The depth of cut of a cable stripper is set by turning an M10 hexagon-head screw by hand. The screw needs a knob.

- The screw points down. Its head is 16 mm across flats and 6.4 mm high, and stays in the knob for good.
- It runs through a fixed frame top. At its lowest, the head's underside is 32.2 mm above that top.
- A lock nut, 8.4 mm high, sits on the frame top round the screw. It must be free to rise by a few millimetres at any setting.
- Turning takes up to 1 N m, with oily hands or gloves. A step of about 0.2 mm in depth should be easy to feel; the thread's pitch is 1.5 mm.
- The knob may be knocked by cable and tools.
- 4,000 a year.

Phenolic stands oil and, in a fibre-filled grade, knocks. It can be compression moulded straight over the screw's head. The hexagon then takes the torque, and nothing can work loose.

Seven lobes divide the 1.5 mm pitch into steps of 0.21 mm. The knob is about 54 mm across, so 1 N m takes 1 / 0.0268 = 37 N at the rim. Valleys of 3 mm radius give gloved fingers a hold.

A hub of 28 mm diameter reaches 16.8 mm below the screw's head. At the lowest setting it ends 15.4 mm above the frame top, and the lock nut has 7 mm to rise. Above the head, 8.8 mm of material closes the domed top.

Thick phenolic cures slowly, so the lobes are hollowed from below, 8 mm deep, behind walls of 3.5 mm. Sides, hub and pocket have 1° of draft. The mould parts just above the lobes' lower edge, where the flash is easy to remove.

The part in CadQuery (millimetres):

```python
"""Knob. Origin: the underside of the hub. The mould parts just above the lobes' lower edge."""

from math import cos, hypot, radians, sin, sqrt, tan
import cadquery as cq

M10 = 10
HEX_AF = 16
THIN_NUT_H = 5
BOLT_HEAD_H = 6.4
CARRIER_BRIDGE = 11
END_PLAY = 0.2
CARRIER_TOP = 143
SCREW_L, SCREW_TIP = 90, 1
KNOB_H, KNOB_AT, KNOB_HUB_D, KNOB_HUB_H = 32, 199, 28, 13.5
LOBES, LOBE_AT, LOBE_R, VALLEY_R, LOBE_H, LOBE_PHASE = 7, 19, 7.8, 3, 12, 6
DOME_R, DOME_ARC, KNOB_EDGE, DRAFT = 30, 24, 1.2, 1
KNOB_WALL, KNOB_POCKET = 3.5, 8
SCREW_HEAD_AT = CARRIER_TOP - CARRIER_BRIDGE - END_PLAY - THIN_NUT_H - SCREW_TIP + SCREW_L


def turned(x, y, angle):
    a = radians(angle)
    return (x * cos(a) - y * sin(a), x * sin(a) + y * cos(a))


def star(z, inset=0):
    """The knob's outline: lobes, and valleys that touch them."""
    half, reach = radians(180 / LOBES), LOBE_R + VALLEY_R
    valley_at = LOBE_AT * cos(half) + sqrt(reach**2 - (LOBE_AT * sin(half)) ** 2)
    share = (LOBE_R - inset) / reach
    x = LOBE_AT + (valley_at * cos(half) - LOBE_AT) * share
    y = valley_at * sin(half) * share
    outline = cq.Workplane("XY", origin=(0, 0, z)).moveTo(*turned(x, -y, LOBE_PHASE))
    for k in range(LOBES):
        turn = LOBE_PHASE + k * 360 / LOBES
        outline = outline.threePointArc(
            turned(LOBE_AT + LOBE_R - inset, 0, turn), turned(x, y, turn)
        ).threePointArc(
            turned(valley_at - VALLEY_R - inset, 0, turn + 180 / LOBES),
            turned(x, -y, turn + 360 / LOBES),
        )
    return outline.close()


def shank(d, length):
    return cq.Workplane("XY").circle(d / 2).extrude(-length).faces("<Z").edges().chamfer(min(0.6, d / 8))


def hexagon(height):
    prism = cq.Workplane("XY").polygon(6, HEX_AF / cos(radians(30))).extrude(height)
    return (
        cq.Workplane("XY")
        .circle(0.595 * HEX_AF)
        .extrude(height)
        .edges("%CIRCLE")
        .chamfer(0.09 * HEX_AF)
        .intersect(prism)
    )


def make_adjusting_screw():
    return hexagon(BOLT_HEAD_H).union(shank(M10, SCREW_L))


parting, rim = KNOB_HUB_H + KNOB_EDGE, (LOBE_AT + LOBE_R + 1, KNOB_HUB_H + LOBE_H)
hub_h = KNOB_HUB_H + KNOB_POCKET


def on_dome(angle):
    return (DOME_R * sin(radians(angle)), KNOB_H - DOME_R + DOME_R * cos(radians(angle)))


crown = (
    cq.Workplane("XZ")
    .moveTo(0, KNOB_H)
    .threePointArc(on_dome(DOME_ARC / 2), on_dome(DOME_ARC))
    .tangentArcPoint(rim, relative=False)
    .lineTo(rim[0], 0)
    .lineTo(0, 0)
    .close()
    .revolve(360, (0, 0, 0), (0, 1, 0))
)

# the lobes, with their top rim rounded
knob = (
    star(parting)
    .extrude(KNOB_H, taper=DRAFT)
    .intersect(crown)
    .edges()
    .filter(lambda e: e.Center().z > rim[1] - 1 and hypot(e.Center().x, e.Center().y) > LOBE_AT + 1)
    .fillet(KNOB_EDGE)
)

# the lower edge, below the parting plane
knob = knob.union(star(parting).extrude(-KNOB_EDGE)).faces("<Z").edges().fillet(KNOB_EDGE - 0.1)

# the pocket and the hub
knob = knob.cut(star(KNOB_HUB_H, KNOB_WALL).extrude(KNOB_POCKET, taper=DRAFT))
hub = cq.Solid.makeCone(KNOB_HUB_D / 2, KNOB_HUB_D / 2 + hub_h * tan(radians(DRAFT)), hub_h)
knob = knob.union(cq.Workplane(obj=hub)).faces("<Z").edges().fillet(KNOB_EDGE)

knob = knob.cut(make_adjusting_screw().translate((0, 0, SCREW_HEAD_AT - KNOB_AT)))

result = knob
```
